The panel closes the front of a small robot between two side walls, carries one camera with room for a second, and holds up the front of the lid. From the middle plane (x), the walls' front edge (y) and the ground (z): the walls' inner faces are at x ±48, with M3 screws through them at y 6.5, z 37 and 148.5; the upper ones pass through the lid's skirts too. The lid's underside is at z 169 and starts at y 0; it may press down with 102 N, at worst all on one side. The lenses look forward at z 122.5, x 2 and -29. The M2 points of the first lie at x 2 and 14.5, z 112 and 133; those of the second at x -39.5 and -18.5, z 110 and 122.5. Each camera board's face sits 10 mm behind the panel's front. Three plugs for 16 mm holes go at z 155, x -27, 0 and 27. Parts and coating vary by some tenths of a millimetre. Make 300 a year.

Two flanges folded back from a 2 mm face give the wall screws something to hold. The panel is 95 mm wide between walls 96 mm apart; the 0.5 mm a side takes up powder coat and bend scatter. It is laser-cut from 5052.

A finger, 6 mm wide, rises from each flange to z 169 and carries the lid. If one finger takes all 102 N, it sees 102 / 12 = 8.5 MPa.

The flanges end at z 153 and the face goes on flat above them, so a 1.6 mm relief slit parts the two where each bend stops. The second camera's outer holes lie 1.9 mm from a bend. A slit along that bend, 18.5 mm long, keeps the folding from pulling them out of shape. The holes for clinch nuts and standoffs are 4.2 mm, and those for the nuts, which have no slit beside them, are drilled after folding. Each lens looks through an 11 mm square window.

The plug holes are plain 16 mm circles, which the plug's head, reaching 11.25 mm from the hole's middle, covers by 3.25 mm all round. A slot 18.5 mm wide and 5.5 mm high, breaking into the top of each, would take away a third of the edge that the plug grips, and its corners, 13.3 mm from the hole's middle, would stay open beyond the head.

The model, in build123d:

```python
"""Front panel."""

import math
from build123d import *

SHEET = 2
BEND_R = 2  # inside radius, the least that this alloy takes
OUTER_R = SHEET + BEND_R
WIDTH = 100
TOP = 171
WALL_X = WIDTH / 2
CLINCH_HOLE = 4.2
VENT_W, VENT_LONG, VENT_SHORT = 3, 63, 31
PANEL_SCREW_Y, PANEL_SCREW_Z = 6.5, (37, 148.5)
DOME_Z = 155
DOME_HOLE = 16
FRONT_DOMES_X = (-27, 0, 27)
PANEL_PLAY = 0.5  # a side, for the powder coat and the scatter of four bends
PANEL_X = WALL_X - SHEET - PANEL_PLAY
FRONT_Y, FRONT_Z = -SHEET, (29.5, 166.5)
FRONT_HEAD_X = 46.3
FRONT_FLANGE_Y, FRONT_FLANGE_TOP = 14, 153
LID_REST_W = 6  # a finger on each flange carries the lid, with its screw holes in line
SLIT_W = 1.6  # relief slits as wide as the laser cuts cleanly
SLIT_X, BEND_SLOT_Z = 42.5, (107, 125.5)
FRONT_VENTS = [(0, 66.5, VENT_LONG), (-5, 71, VENT_SHORT)]
WINDOW, WINDOW_Z, CAMERA_X, SPARE_WINDOW_X = 11, 122.5, 2, -29
CAMERA_HOLES = [(0, -10.5), (0, 10.5), (12.5, -10.5), (12.5, 10.5)]  # Raspberry Pi camera pattern, from the lens
CAMERA_POSTS = [(CAMERA_X + a, WINDOW_Z + b) for a, b in CAMERA_HOLES]
SPARE_POSTS = [(SPARE_WINDOW_X + b, WINDOW_Z - a) for a, b in CAMERA_HOLES]


def polar(r, angle, y=0):
    return r * math.cos(math.radians(angle)), y + r * math.sin(math.radians(angle))


def span(a0, a1, b0, b1, mode=Mode.ADD):
    """A rectangle between two pairs of limits, in the sketch that is open."""
    with Locations(((a0 + a1) / 2, (b0 + b1) / 2)):
        return Rectangle(abs(a1 - a0), abs(b1 - b0), mode=mode)


def corners_at(sketch, *places):
    return [sketch.vertices().sort_by_distance((*place, 0))[0] for place in places]


SIDES = (-1, 1)  # right, left

inside, back = PANEL_X - SHEET, FRONT_Y + SHEET
with BuildPart() as panel:
    with BuildSketch(Plane.XY.offset(FRONT_Z[0])) as section:
        span(-PANEL_X, PANEL_X, FRONT_Y, FRONT_FLANGE_Y)
        fillet(corners_at(section, (-PANEL_X, FRONT_Y), (PANEL_X, FRONT_Y)), OUTER_R)
        span(-inside, inside, back, FRONT_FLANGE_Y, Mode.SUBTRACT)
        fillet(corners_at(section, (-inside, back), (inside, back)), BEND_R)
    extrude(amount=FRONT_FLANGE_TOP - FRONT_Z[0])
    with BuildSketch(Plane.XY.offset(FRONT_FLANGE_TOP)):  # the lid's rests
        for side in SIDES:
            span(side * inside, side * PANEL_X, FRONT_FLANGE_Y - LID_REST_W, FRONT_FLANGE_Y)
    extrude(amount=TOP - SHEET - FRONT_FLANGE_TOP)
    with BuildSketch(Plane.XZ.offset(-back)):  # the head stands free of the flanges
        span(-SLIT_X, SLIT_X, FRONT_FLANGE_TOP, FRONT_Z[1])
        span(-FRONT_HEAD_X, FRONT_HEAD_X, FRONT_FLANGE_TOP + SLIT_W, FRONT_Z[1])
    extrude(amount=SHEET)
    with BuildSketch(Plane.XZ.offset(-back)):
        for x in FRONT_DOMES_X:
            with Locations((x, DOME_Z)):
                Circle(DOME_HOLE / 2)
        with Locations((CAMERA_X, WINDOW_Z), (SPARE_WINDOW_X, WINDOW_Z)):
            Rectangle(WINDOW, WINDOW)
        with Locations(*CAMERA_POSTS, *SPARE_POSTS):
            Circle(CLINCH_HOLE / 2)
        for x, z, length in FRONT_VENTS:
            with Locations((x, z)):
                SlotOverall(length, VENT_W)
    extrude(amount=SHEET, mode=Mode.SUBTRACT)
    half = math.degrees(SLIT_W / 2 / (BEND_R + 0.38 * SHEET))  # a slit along the bend spares the standoffs beside it
    with BuildSketch(Plane.XY.offset(BEND_SLOT_Z[0])):
        with Locations((-PANEL_X + OUTER_R, FRONT_Y + OUTER_R)):
            Polygon((0, 0), polar(2 * OUTER_R, 225 - half), polar(2 * OUTER_R, 225 + half), align=None)
    extrude(amount=BEND_SLOT_Z[1] - BEND_SLOT_Z[0], mode=Mode.SUBTRACT)
    with BuildSketch(Plane.YZ):
        with Locations(*[(PANEL_SCREW_Y, z) for z in PANEL_SCREW_Z]):
            Circle(CLINCH_HOLE / 2)
    extrude(amount=PANEL_X, both=True, mode=Mode.SUBTRACT)

result = panel.part
```
